Each scrubbing brush of a cleaning robot needs a body that carries its bristles and spreads water to them. It is thrown away with the worn brush.

- Datum: brush axis and the underside of a steel drive plate, 88 mm across, which lies on top
- Three 4.2 x 13 tapping screws come down through the 3 mm plate, on a 37 mm radius
- A hexagonal drive hub, 30 mm across flats and 34.6 across corners, reaches 9 below the plate in the middle
- Bristle ring: welded on 23 below the datum, from radius 65 to 112
- Water drips from a fixed nozzle at radius 57, 0.17 l/min, and must reach the floor inside the bristles
- 230 rpm; 135 N down; 12 N·m at stall
- The neighbouring brush's axis is 232 away
- Always wet, with detergent
- Two per robot, 6,000 a year, and spares

PP resists detergent, is cheap enough to throw away and welds to PP bristles. Injection moulding forms the disc, gutter and screw bosses in one shot.

The body is a 228 mm disc, 3.5 mm thick, which leaves 4 mm to its neighbour. The middle rises as a hollow dish to meet the drive plate, with a 39 mm opening for the hub. Three blind bosses take the screws. At stall each carries 12 / (3 × 0.037) = 108 N.

Water lands in a gutter between the dish and a ring wall at radius 62. At 230 rpm it is pressed outward with 3.7 g, so it would climb out over a low edge; the wall stands 14.5 mm above the gutter's floor. Twelve 7 mm holes at its foot let the water down at radius 59, just inside the bristles. A raised rim stiffens the outer edge.

CAD program (CadQuery, mm):

```python
"""Brush back. z = 0 is the floor that the bristles stand on; the drive plate's underside lies at z = 54.96."""

import math
import cadquery as cq

T3 = 3.04
PILOT = 3.4
DISC_R = 114
HUB_FLANGE = 58
BACK_TOP = HUB_FLANGE - T3
BACK_LOW = 32
DRIP_R = 59
DRIP_HOLES = 12
WEIR_R = 62
WEIR_TOP = 50
BRUSH_SCREW_R = 37


def spun(corners):
    """An outline (radius, z) turned about z."""
    return cq.Workplane("XZ").polyline(corners).close().revolve(360, (0, 0, 0), (0, 1, 0))


def round_rings(body, radius, *rings):
    """Fillets the circular edges that have the given ring radii."""
    return (
        body.edges("%CIRCLE")
        .filter(lambda e: any(abs(e.radius() - r) < 0.01 for r in rings))
        .fillet(radius)
    )


def pegs(ring, count, d, start, end, draft):
    """Round bodies in a ring about z, d across at start, widening toward end by the draft."""
    height = end - start
    grown = d / 2 + height * math.tan(math.radians(draft))
    peg = cq.Solid.makeCone(d / 2, grown, height, cq.Vector(0, 0, start))
    return cq.Workplane("XY").polarArray(ring, 90, 360, count).eachpoint(lambda loc: peg.moved(loc), True)


# Water drips into the gutter, is thrown against its outer wall, and runs through the holes at the foot of that, inside the tufts.
wall = 3.5
floor = BACK_LOW + wall

outer = spun([
    (19, BACK_LOW),
    (DISC_R, BACK_LOW),
    (DISC_R - 0.4, 46),
    (DISC_R - 3, 46),
    (DISC_R - 3.5, floor),
    (WEIR_R + 2.6, floor),
    (WEIR_R + 2.3, WEIR_TOP),
    (WEIR_R + 0.3, WEIR_TOP),
    (WEIR_R, floor),
    (52, floor),
    (47, BACK_TOP),
    (19.5, BACK_TOP),
])
outer = round_rings(outer, 1, DISC_R - 0.4, DISC_R - 3, WEIR_R + 2.6)
outer = round_rings(outer, 2, DISC_R - 3.5, 52)
outer = round_rings(outer, 3, 47)

drips = pegs(DRIP_R, DRIP_HOLES, 7, BACK_LOW - 1, WEIR_TOP + 1, 1)
pilots = (
    cq.Workplane("XY", origin=(0, 0, 43))
    .polarArray(BRUSH_SCREW_R, 90, 360, 3)
    .circle(PILOT / 2)
    .extrude(60 - 43)
)
outer = outer.cut(drips).cut(pilots)

# The room under the back, less the screw bosses
room = spun([(0, BACK_LOW - 1), (49.5, BACK_LOW - 1), (44.3, BACK_TOP - wall), (0, BACK_TOP - wall)])
room = round_rings(room, 1, 44.3)
room = room.cut(pegs(BRUSH_SCREW_R, 3, 8.6, 40.5, BACK_TOP, 1))

result = outer.cut(room)
```
